- Holds a fabric mesh that keeps coarse dirt off the fine filter in a robot vacuum's bin. The owner lifts it out to rinse it.
- It slides down between two guides 100.4 apart. The room is 50.5 high, and 3.0 deep in front of the filter's frame, which is 100 by 50.
- At the front the guides' inside corners have a radius of 1.
- Mesh: 96.6 by 46.6, 0.5 thick, glued in, flush with the face that meets the filter's frame.
- Air flows through toward the filter. Clogged, the mesh sees up to 1 kPa.
- As little as possible may block the air.
- 50,000 a year.

A clogged mesh is pulled toward the filter, away from its frame, by about 92 x 42 mm x 1 kPa = 3.9 N. So the glue holds it, and the mesh needs support across its middle as well as at its edge.

I mould a flat ABS frame of 100 by 50 by 3. Its rim is 4 wide, and two uprights and one crossbar, each 2 wide, divide the opening into six. The largest pane is 30 by 20, and 88 x 40 mm stays open, about 70 per cent of the frame's face.

On the filter's side a recess 0.5 deep takes the mesh flush, with 0.2 of play all round. It leaves a ledge for the glue about 2.3 wide along the rim, and the bars give more.

The front edges are rounded by 0.9, so that they pass the guides' inside corners. Everything can be formed from two sides, so the mould needs no slides.

CAD program (CadQuery, mm):

```python
"""Mesh frame."""

import cadquery as cq

THIN_R = 0.9
FILTER_W = 100
FILTER_H = 50
MESH_T = 3


def filter_outline(height, inset=0.0):
    return (
        cq.Workplane("XY", origin=(0, FILTER_H / 2, 0))
        .rect(FILTER_W - 2 * inset, FILTER_H - 2 * inset)
        .extrude(height)
        .edges("|Z")
        .fillet(1)
    )


ribs = (
    cq.Workplane("XY", origin=(0, FILTER_H / 2, 0))
    .rect(FILTER_W, 2)
    .extrude(MESH_T)
    .pushPoints([(15, 0), (-15, 0)])
    .rect(2, FILTER_H)
    .extrude(MESH_T)
)

frame = (
    filter_outline(MESH_T)
    .faces(">Z")
    .edges()
    .fillet(THIN_R)  # clear of the bin's inside corners
    .cut(filter_outline(MESH_T, 4).cut(ribs))
    .cut(filter_outline(0.5, 1.5))
)

result = frame
```
